We need the end bearing for a pool cleaner's scrubbing brush, which must also shield the brush's drive teeth from stones.

Datum: the brush's axis, 30 mm above the floor; x from the machine's middle plane. The brush's core ends at x 130.6. From there an acetal journal runs to x 148, widening evenly from 12.9 mm to 13.5 mm, followed by a pinion 24 mm across, to x 160.5. A gear meets the pinion from above, so nothing may stand over the teeth.

The seat is two bosses in the chassis's brush channel, 8 mm across, which end 4 mm above the axis, facing down, and take 3.5 mm screws at x 137, 28 mm to each side. The channel is 76 mm wide, and its end wall begins at x 142.3. In that wall is a notch, open below, 35 mm wide, that reaches 12.5 mm above the axis.

If the brush jams, the gear pushes the pinion 288 N sideways and 105 N down. Sand, water and no grease. Yearly need: 60,000.

The holder hangs under the chassis, so that two screws from below free this end of the brush. I mould it in ABS, with bearing, flange and guard in one piece.

The bearing is a ring 20.5 mm across and 16.6 mm long, which rises into the chassis's notch. Its bore tapers with the journal and leaves 0.5 mm of play for sand. A jam makes 307 N in all, or 307 / (13.2 × 16.6) = 1.4 MPa on average; the outer edge takes more, as the teeth overhang it.

The flange is 8 mm thick and 68 mm wide and lies flat on the two bosses. The guard is a half ring under the pinion, open at the top for the gear. It clears the teeth by 2 mm and the floor by 13.5 mm.

Ring and guard are pulled along the axis, while two slides form the flange. Its arms are thick for ABS: they cool slowly, and voids may stay in their middle, where a jam strains them least.

A jam sets the flange's thickness. With arms of 11 mm by 3 mm, the down force alone would make 52 × 18 / (11 × 3² / 6) = 57 MPa where each meets the ring, and ABS yields at about 40 MPa. At 8 mm it makes 8 MPa, and about 26 MPa together with the sideways force and the teeth's overhang. The screws are 16 mm long, so that 8 mm of each goes into its boss.

The part in build123d (millimetres):

```python
"""Brush holder. Bearing for a pinion, with the guard under its teeth; built about the brush's axis."""

from math import atan2, copysign, cos, radians, tan
from build123d import *

FLANGE = 8                                  # a jammed brush bends it
DRAFT = 0.6
PLAY = 0.5                                  # on the diameter of a wet plain bearing
CLEAR = {4.2: 4.6, 3.5: 3.9, 2.9: 3.2}      # clearance hole
MODULE = 2.5
PULLEY_TEETH = 20
COMPOUND_TEETH = 36
FINE_MODULE, FINE_TEETH, PINION_TEETH = 1.5, 50, 14
PINION_END = 160.5
PULLEY_Z = 148
COMPOUND_Z = PULLEY_Z - MODULE * (PULLEY_TEETH + COMPOUND_TEETH) / 2
BRUSH_Z = COMPOUND_Z - FINE_MODULE * (FINE_TEETH + PINION_TEETH) / 2
HOLDER_X, HOLDER_SCREW, HOLDER_SEAT, PINION_JOURNAL = (131, 147.6), (137, 28), 34, 13.5
CUT = Mode.SUBTRACT
SKETCH_PLANES = {"X": (Plane.YZ, 1), "Y": (Plane.XZ, -1), "Z": (Plane.XY, 1)}


def outline(corners, inset=0):
    """A face through corners (u, v) or (u, v, radius), moved in by inset."""
    if sum(a[0] * b[1] - b[0] * a[1] for a, b in zip(corners, corners[1:] + corners[:1])) < 0:
        corners = corners[::-1]
    points, arcs = [Vector(*c[:2]) for c in corners], []
    for k, corner in enumerate(corners):
        before, after = (points[k] - points[k - 1]).normalized(), (points[(k + 1) % len(points)] - points[k]).normalized()
        turn = atan2(before.cross(after).Z, before.dot(after))
        inward = Vector(-before.Y - after.Y, before.X + after.X).normalized()
        at = points[k] + inward * (inset / cos(turn / 2))
        radius = max(corner[2] - copysign(1, turn) * inset, 0.6) if corner[2:] and corner[2] else 0
        reach, bulge = radius * abs(tan(turn / 2)), copysign(radius / cos(turn / 2) - radius, turn)
        arcs.append((at - before * reach, at + inward * bulge, at + after * reach))
    edges = []
    for arc, following in zip(arcs, arcs[1:] + arcs[:1]):
        if (arc[2] - arc[0]).length > 1e-6:
            edges.append(Edge.make_three_point_arc(*arc))
        if (following[0] - arc[2]).length > 1e-6:
            edges.append(Edge.make_line(arc[2], following[0]))
    return Face(Wire(edges))


def rect(u0, u1, v0, v1, radius=0, inset=0):
    return outline([(u0, v0, radius), (u1, v0, radius), (u1, v1, radius), (u0, v1, radius)], inset)


def disc(d, at=(0, 0)):
    return Face(Wire.make_circle(d / 2)).moved(Pos(*at))


def laid(solid, axis, start, end):
    plane, sign = SKETCH_PLANES[axis]
    return (solid if (end - start) * sign > 0 else solid.mirror(Plane.XY)).moved(plane.offset(start * sign).location)


def prism(axis, start, end, face, draft=0):
    rise = Vector(0, 0, abs(end - start))
    return laid(Solid.extrude_taper(face, rise, draft) if draft else Solid.extrude(face, rise), axis, start, end)


def pad(axis, start, end, *faces, draft=DRAFT, mode=Mode.ADD):
    """Extrudes the faces."""
    add([prism(axis, start, end, face, draft) for face in faces], mode=mode)


def bosses(axis, start, end, d, places=((0, 0),), draft=DRAFT, mode=Mode.ADD):
    length = abs(end - start)
    one = Solid.make_cone(d / 2, d / 2 - length * tan(radians(draft)), length) if draft else Solid.make_cylinder(d / 2, length)
    add([laid(one.moved(Pos(*at)), axis, start, end) for at in places], mode=mode)


def holes(axis, start, end, d, places=((0, 0),), draft=0):
    bosses(axis, start, end, d, places, draft, CUT)


(inner, outer), seat = HOLDER_X, HOLDER_SEAT - BRUSH_Z
with BuildPart() as holder:
    bosses("X", outer - 2.5, inner, PINION_JOURNAL + 7, draft=1)
    pad("X", outer - 2.5, PINION_END, (disc(33) & rect(-20, 20, -20, 0)).faces()[0])
    holes("X", PINION_END, outer, 28, draft=DRAFT)
    bosses("X", outer - 2.5, outer, PINION_JOURNAL + 7, draft=0)
    pad("X", HOLDER_SCREW[0] + 5, inner, rect(-HOLDER_SCREW[1] - 6, HOLDER_SCREW[1] + 6, seat - FLANGE, seat), draft=0)
    pad("X", inner + 9, outer - 2.5, rect(-12, 12, seat - FLANGE, seat), draft=0)
    holes("X", outer, inner, PINION_JOURNAL + PLAY, draft=1)
    holes("Z", seat - FLANGE, seat, CLEAR[3.5], [(HOLDER_SCREW[0], s * HOLDER_SCREW[1]) for s in (1, -1)])

result = holder.part
```
